Each motor arm of a 2.8 kg drone ends in a pad that hits rocks first and lands on the ground. Design a removable piece that protects it and serves as the landing foot.

Measured outward from the motor axis, the 8 mm thick pad has these half widths:

- 8.2 mm at -26
- 13.4 mm near -5 and +5, with a notch of 10.8 mm between them
- 9.4 mm at 21, then a rounded point at 36

Other conditions:

- The arm's underside is 6 mm above the ground.
- The pad's edges are chamfered 0.5 mm, above and below.
- Four M3 motor screws enter from below on a 19 mm circle. Their heads are 5.7 mm wide and 1.65 mm high, and must clamp hard on the arm.
- An 8 mm shaft hole stays open, and so does a window through the pad from 11.3 to 22.7 mm, which narrows outward from 8.6 to 2.8 mm.
- On top, the motor's body reaches 19 mm from the axis.
- It goes on without glue, and 4,000 are needed a year.

The guard must stretch on, absorb knocks and stay put, so it is TPU. Four thousand a year pays for a mould.

A wall just over 2 mm thick follows the pad's outline. Inside, it is 0.4 mm a side smaller than the pad at the arm's underside and 0.3 mm at the top, the difference being the 0.7 degree draft. At the point the wall rises above the arm, and a bead reaches 1.5 mm inside the pad's edge. Stretching moves the wall out by 0.3 mm and the pad's chamfer takes 0.5 mm, so the bead catches 0.7 mm of the flat top. A bead 0.9 mm inside the edge would catch only 0.1 mm. Beside the motor the wall stays below the arm's top face, clear of the motor's body.

The 2 mm sole has four 5.9 mm holes. The screw heads pass through them and bear on the arm itself, so no soft plastic sits in the motor joint. The heads also key the guard against sliding off.

The foot is a hollow wedge at the inner end. It reaches the ground with a 2 mm floor, and its hollow avoids a thick lump that would sink in moulding. The 2 mm deep hollow under the sole runs on round the foot, to 15.7 mm inward of the motor axis, and leaves walls about 2 mm thick. If it stopped short of the foot, a solid block 4 mm thick, twice the sole, would remain on both sides and would sink too.

CAD program (build123d, mm):

```python
"""Arm guard."""

import math
from build123d import *

DRAFT = 1
BOTTOM_T = 3
ARM_T = 8
PAD_T = 3
BOTTOM_Z = PAD_T
ARM_Z = BOTTOM_Z + BOTTOM_T
MIDDLE_Z = ARM_Z + ARM_T
ARM_HALF = 8
MOTOR_CIRCLE, MOTOR_RELIEF = 19, 8  # 19 mm M3 pattern of 28xx to 33xx motors
MOTOR_PAD = [(-26, ARM_HALF, 25), (-5, 13.7, 4), (0, 10.4, 2.2), (5, 13.7, 4), (21, 9.6, 30), (40, 0, 3.5)]
TIP_WINDOW = [(11.3, -4.3, 2), (22.7, -1.4, 1.6), (22.7, 1.4, 1.6), (11.3, 4.3, 2)]
GUARD_WALL, GUARD_GRIP, GUARD_BEAD, GUARD_Z, GUARD_SOLE = 2, 0.4, 1.5, 2, 2  # stretched over the pad; the bead hooks over its point
GUARD_DRAFT = 0.7
GUARD_HEAD_D = 5.9  # the motor screws' heads pass the sole and clamp the arm itself; they key the guard
GUARD_SIDE = [(-17.7, GUARD_Z), (45, GUARD_Z), (45, 15.8), (22, 15.8, 2), (19, 12.8, 2), (1, 12.8, 4), (-5, 9.4, 6), (-17.5, 7.6, 1.2)]
GUARD_FOOT, GUARD_FOOT_R = [(-20.5, -13.5, 7.5, 0), (-25.5, -11, 8, ARM_Z)], 1.5  # from x, to x, half width, height
FOOT_CORE = [(-20, -14.8, 5.7, GUARD_Z), (-23.3, -13, 6, ARM_Z)]
GUARD_HOLLOW = [(-15.7, 10.4, 1), (-5, 13.3, 3.6), (0, 10.2, 2.4), (5, 13.3, 3.6), (21, 9.2, 30), (39.5, 0, 3.3)]  # the recess under the sole, which keeps it 2 mm thick and runs on round the foot


def outline(points):
    """A face from its corners; a corner's third number is its radius."""
    with BuildSketch() as sketch:
        with BuildLine():
            if any(len(p) > 2 for p in points):
                FilletPolyline([p[:2] for p in points], radius=[p[2] if len(p) > 2 else 0 for p in points], close=True)
            else:
                Polyline(points, close=True)
        make_face()
    face = sketch.face()
    return face if face.normal_at().Z > 0 else -face


def both_flanks(half):
    """Corners of an outline that is symmetric about an arm's axis."""
    return [*[(p[0], -p[1], *p[2:]) for p in half if p[1]], *reversed(half)]


def grown(points, by):
    """Corners of a counter-clockwise outline whose sides are moved outward, all alike or each by its own distance."""
    by = by if isinstance(by, list) else [by] * len(points)
    sides = [(Vector(b[:2]) - Vector(a[:2])).normalized() for a, b in zip(points, [*points[1:], points[0]])]
    corners = []
    for k, p in enumerate(points):
        before, after = sides[k - 1], sides[k]
        turn = before.cross(after).Z
        at = Vector(p[:2]) + (after * by[k - 1] - before * by[k]) / -turn
        corners.append((at.X, at.Y, *[r + by[k] if turn > 0 else r for r in p[2:]]))
    return corners


def square(pitch, y):
    return [(sx * pitch / 2, y + sy * pitch / 2) for sy in (-1, 1) for sx in (1, -1)]


MOTOR_HOLES = square(MOTOR_CIRCLE / math.sqrt(2), 0)


def guard_wedge(sections):
    """The landing foot at a guard's inner end, or its hollow."""
    with BuildPart() as part:
        for start, end, half, z in sections:
            with BuildSketch(Plane.XY.offset(z)):
                with Locations(((start + end) / 2, 0)):
                    RectangleRounded(end - start, 2 * half, GUARD_FOOT_R)
        loft(ruled=True)
    return part.part


def guard_hollow():
    with BuildPart() as part:
        with BuildSketch(Plane.XY.offset(GUARD_Z)):
            add(outline(both_flanks(GUARD_HOLLOW)))
        extrude(amount=ARM_Z - GUARD_SOLE - GUARD_Z, taper=DRAFT)
    return part.part


pad = both_flanks(MOTOR_PAD)
top = GUARD_SIDE[2][1]
lean = (top - GUARD_Z) * math.tan(math.radians(GUARD_DRAFT))
blunt = [pad[0][:2], *pad[1:-1], pad[-1][:2]]
with BuildPart() as part:
    for z, wall in ((GUARD_Z, GUARD_WALL), (top + 1, GUARD_WALL - lean)):
        with BuildSketch(Plane.XY.offset(z)):
            add(outline(grown(blunt, wall)))
    loft(ruled=True)
    with BuildSketch(Plane.XZ):
        add(outline(GUARD_SIDE))
    extrude(amount=MOTOR_CIRCLE, both=True, mode=Mode.INTERSECT)
    for z, grip in ((ARM_Z, GUARD_GRIP), (MIDDLE_Z, GUARD_GRIP - lean * ARM_T / (top - GUARD_Z))):
        with BuildSketch(Plane.XY.offset(z)):
            add(outline(grown(blunt, -grip)))
    loft(ruled=True, mode=Mode.SUBTRACT)
    with BuildSketch(Plane.XY.offset(MIDDLE_Z)):
        add(outline(grown(blunt, -GUARD_BEAD)))
    extrude(amount=top - MIDDLE_Z, mode=Mode.SUBTRACT)
    add(guard_hollow(), mode=Mode.SUBTRACT)
    add(guard_wedge(GUARD_FOOT))
    add(guard_wedge(FOOT_CORE), mode=Mode.SUBTRACT)
    with BuildSketch(Plane.XY.offset(ARM_Z)):
        add(outline(TIP_WINDOW))
        Circle(MOTOR_RELIEF / 2)
        with Locations(*MOTOR_HOLES):
            Circle(GUARD_HEAD_D / 2)
    extrude(amount=-GUARD_SOLE, mode=Mode.SUBTRACT)

result = part.part
```
